- Fixed pin on which an intermediate gear turns, inside a crawler's gear room.
- Datum: the aluminium wall it stands on. The wall has an 8 mm hole, 7.5 mm deep.
- The gear runs on an 8 × 16 × 5 ball bearing, which must sit from 1.25 to 6.25 mm off the wall. Its inner ring is 10.6 mm across.
- A 1 mm shim ring, 8 mm bore, follows it. A cover closes the room at 7.5 mm.
- Load: two meshes on opposite sides push the same way, 207 N each at peak.
- Dry and greased; 600 a year.

Both tooth forces add, so the pin carries 414 N at the middle of the bearing, 3.75 mm from the wall. That is 1.55 N m on an 8 mm section, or 31 MPa. Strength is no issue, so free-cutting 303 is enough, turned from bar and parted off.

The buried end is 8.03 mm in an 8 mm hole, a press fit 7 mm long that stops before the hole's floor. A collar 1.25 mm thick sets the bearing's place. It is 10.4 mm across and so touches the inner ring only. The bearing seat is 8 mm, a push fit. The pin ends at 7.3 mm, which leaves 0.2 mm to the cover, so the cover closes on its own face and not on the pin. Both seats are finish-turned in one holding, before the pin is parted off, to keep the gear true to the hole. Chamfers at both ends start the pressing and the bearing.

The part in CadQuery (millimetres):

```python
"""Idler pin."""

import cadquery as cq

HULL_Y = 50
GEAR_FLOOR = 42.5
IDLER_COLLAR, GEAR_PLAY = 1.25, 0.2

pin = (
    cq.Workplane("XY")
    .circle(5.2)
    .extrude(IDLER_COLLAR)
    .union(cq.Workplane("XY").circle(4.015).extrude(-7))
    .union(cq.Workplane("XY").circle(4).extrude(HULL_Y - GEAR_FLOOR - GEAR_PLAY))
    .faces("<Z")
    .edges()
    .chamfer(0.5)
    .faces(">Z")
    .edges()
    .chamfer(0.3)
)

result = pin
```
